Each rotor of a small indoor quadcopter needs a bumper that keeps its blades off flat walls. Measure from the motor axis, with x pointing away from the body and z up from the floor. The propeller is 70 mm across and sweeps z = 44 to 47. The bumper mounts on a round motor socket, 11.55 mm in diameter at z = 13 and 10.9 mm at its top, z = 31. On its +x side the socket has a barb 2.2 mm wide and 0.6 mm proud, flat below at z = 16.6 and sloping above. The 8.5 mm motor continues up to z = 42.5. Two arms join the socket within 45° of −x, with their tops at z = 22.5 there and rising toward the body. One bumper may have to take 0.054 J when the drone drifts into a wall. It must go on and come off by hand while the propeller is off, and stay within 55 mm of the axis and below z = 60. Make 120,000 a year.

A bumper that is hit daily should bend and spring back, so I choose PA6, injection moulded with one small slide for the latch.

The rim reaches 48.2 mm and is 1.9 mm thick, which leaves 11.3 mm to the blade tip for bending. It spans z = 45 to 48.6, level with the tips. Three spokes, 57° apart and about 2.1 × 2.8 mm, run low under the blades and climb steeply only beyond them.

The collar's bore follows the socket's taper, and a lip rests on the socket's top. A gap of 47° to each side of −x clears the arms, with a finger tab at each edge. The latch is a tongue 5 mm wide and 1 mm thick, with a window for the barb. It bends about 0.56 mm over 7.5 mm: 1.5 × 1 × 0.56 / 7.5² = 1.5% strain as a flat strip, which PA6 bears. Its tip flares 0.8 mm so that a fingernail can lift it.

CAD program (FreeCAD, mm):

```python
"""Guard."""

import FreeCAD as App
import Part
from FreeCAD import Vector
from math import cos, radians, sin, sqrt, tan

DRAFT = 0.7
SNAP_PLAY = 0.2
SIDES = (1, -1)
CAN_D = 8.5
SEAM_Z, RIM_Z = 13, 31
SOCKET_D, SOCKET_TOP_D = 11.55, 10.9
BARB_Z = 16.6
BARB_WIDTH = 2.2
COLLAR_D, COLLAR_Z, COLLAR_TOP, COLLAR_GAP = 13.4, 23.6, 32.5, 47
TAB_REACH, TAB_Z, TAB_HEIGHT, TONGUE_Z, TONGUE_WIDTH = 10.2, 25.4, 5, 14.8, 5
NAIL_GAP = 0.8  # behind the flared tip of the tongue
GUARD_R, GUARD_TOP, GUARD_RIM, SPOKE_ANGLE = 48.2, 48.6, (1.9, 3.6), 57
SPOKE = [(6.0, 26.0, 6, 3.2, 3.0), (9, 26.3, 6, 2.2, 2.9), (17, 27.1, 6, 2.1, 2.8), (25, 28.0, 7, 2.1, 2.8), (32, 29.2, 14, 2.1, 2.7), (38, 31.8, 34, 2.1, 2.6),
         (42.6, 36.2, 53, 2.1, 2.4), (45.6, 41.3, 66, 2.2, 2.1), (46.8, 44.4, 74, 2.7, 1.8), (47.2, 46.4, 84, 4.4, 1.5)]  # radius, height, slope, width, depth

ORIGIN = Vector(0, 0, 0)
X, Y, Z = Vector(1, 0, 0), Vector(0, 1, 0), Vector(0, 0, 1)


def polygon(points):
    return Part.makePolygon(points + points[:1])


def rounded_rectangle(centre, x_dir, y_dir, width, height, radius):
    half_x, half_y = x_dir * (width / 2 - radius), y_dir * (height / 2 - radius)
    edges = []
    last = centre - half_x - half_y - y_dir * radius
    for start, end, corner in ((-y_dir, x_dir, half_x - half_y), (x_dir, y_dir, half_x + half_y),
                               (y_dir, -x_dir, half_y - half_x), (-x_dir, -y_dir, -half_x - half_y)):
        middle = centre + corner
        p1, p2, p3 = middle + start * radius, middle + (start + end) * (radius * sqrt(0.5)), middle + end * radius
        edges += [Part.LineSegment(last, p1).toShape(), Part.Arc(p1, p2, p3).toShape()]
        last = p3
    return Part.Wire(edges)


def turned(profile):
    """A full turn about the Z axis of a profile of (radius, height) points."""
    return Part.Face(polygon([Vector(-r, 0, z) for r, z in profile])).revolve(ORIGIN, Z, 360)


def block(x0, x1, y0, y1, z0, z1, draft=DRAFT):
    """A box that runs from z0 up or down to z1, and narrows on its way by the draft, or by one draft in x and another in y."""
    leans = [abs(z1 - z0) * tan(radians(angle)) for angle in (draft if isinstance(draft, tuple) else (draft, draft))]
    sections = []
    for z, (dx, dy) in ((z0, (0, 0)), (z1, leans)):
        sections.append(polygon([Vector(x0 + dx, y0 + dy, z), Vector(x1 - dx, y0 + dy, z),
                                 Vector(x1 - dx, y1 - dy, z), Vector(x0 + dx, y1 - dy, z)]))
    return Part.makeLoft(sections, True, True)


def socket_radius(z):
    return (SOCKET_D + (SOCKET_TOP_D - SOCKET_D) * (z - SEAM_Z) / (RIM_Z - SEAM_Z)) / 2


def spoke(flare):
    """A spoke that rises from the collar to the rim; at the rim it spreads to both sides (0) or to one."""
    sections = []
    for r, z, slope, width, depth in SPOKE:
        shift = flare * (width - 2.1) / 2 if r > 40 else 0
        up = Vector(-sin(radians(slope)), 0, cos(radians(slope)))
        sections.append(rounded_rectangle(Vector(r, shift, z), Y, up, width, depth, 0.65))
    return Part.makeLoft(sections, True, False, False, 8)


def latch_window(reach=8):
    return block(4, reach, -BARB_WIDTH / 2 - SNAP_PLAY, BARB_WIDTH / 2 + SNAP_PLAY, BARB_Z - SNAP_PLAY, BARB_Z + 3.6, 0)


def make_guard():
    """Stands on the motor's axis at its height above the floor, with x pointing away from the body."""
    bore = lambda z: socket_radius(z) + 0.04
    outer, thick, high = COLLAR_D / 2, *GUARD_RIM

    section = rounded_rectangle(Vector(GUARD_R - thick / 2, 0, GUARD_TOP - high / 2), X, Z, thick, high, 0.75)
    rim = Part.Face(section).revolve(ORIGIN, Z, 2 * SPOKE_ANGLE + 2.6).rotated(ORIGIN, Z, -SPOKE_ANGLE - 1.3)
    for s in SIDES:
        corner = Part.makeBox(6, 5.2, 5.2, Vector(GUARD_R - 4, s * 1.0 - 2.6, GUARD_TOP + 0.05 - 2.6))
        corner = corner.cut(Part.makeCylinder(2.65, 8, Vector(GUARD_R - 5, s * -1.55, GUARD_TOP - 2.55), X))
        rim = rim.cut(corner.rotated(ORIGIN, Z, s * SPOKE_ANGLE))

    collar = turned([(5, COLLAR_Z), (outer - 0.04, COLLAR_Z), (outer, SPOKE[0][1]), (outer - 0.1, COLLAR_TOP), (CAN_D / 2 + 0.3, COLLAR_TOP), (CAN_D / 2 + 0.3, RIM_Z), (5, RIM_Z)])
    top_edge = [e for e in collar.Edges
                if isinstance(e.Curve, Part.Circle) and abs(e.CenterOfMass.z - COLLAR_TOP) < 0.01 and e.Curve.Radius > outer - 0.2]
    collar = collar.makeFillet(1.1, top_edge)

    # The gap that clears the trusses, and a finger tab at each of its sides
    sections = []
    for z in (COLLAR_Z - 1, COLLAR_TOP + 1):
        apex, spread = (z - SPOKE[0][1]) * tan(radians(DRAFT + 0.3)), 9 * tan(radians(COLLAR_GAP))
        sections.append(polygon([Vector(apex, 0, z), Vector(apex - 9, spread, z), Vector(apex - 9, -spread, z)]))
    collar = collar.cut(Part.makeLoft(sections, True, True))
    tab = block(5, TAB_REACH, -0.7, 0.7, TAB_Z, TAB_Z + TAB_HEIGHT)
    tab = tab.makeFillet(0.8, [e for e in tab.Edges if e.CenterOfMass.x > TAB_REACH - 0.1 and abs(e.CenterOfMass.y) < 0.01])
    tabs = [tab.rotated(ORIGIN, Z, s * (180 - COLLAR_GAP - 9)) for s in SIDES]

    # Latch tongue, flared at its tip so that a nail lifts it off the barb
    tip = bore(TONGUE_Z) + NAIL_GAP
    tongue = turned([(tip, TONGUE_Z), (tip + 0.9, TONGUE_Z), (tip + 0.9, TONGUE_Z + 0.5), (outer + 0.08, TONGUE_Z + 1.4), (outer - 0.06, COLLAR_Z + 0.5), (5, COLLAR_Z + 0.5),
                     (5, TONGUE_Z + 2)])
    tongue = tongue.common(block(0, 10, -TONGUE_WIDTH / 2, TONGUE_WIDTH / 2, COLLAR_Z + 1, TONGUE_Z - 1))

    spokes = [spoke(-turn).rotated(ORIGIN, Z, turn * SPOKE_ANGLE) for turn in (-1, 0, 1)]
    guard = collar.multiFuse(tabs + [tongue, rim] + spokes).removeSplitter()
    guard = guard.cut(Part.makeCone(bore(TONGUE_Z), bore(RIM_Z), RIM_Z - TONGUE_Z, Vector(0, 0, TONGUE_Z)))
    guard = guard.cut(latch_window())
    return guard.removeSplitter()


result = make_guard()
Part.show(result)
```
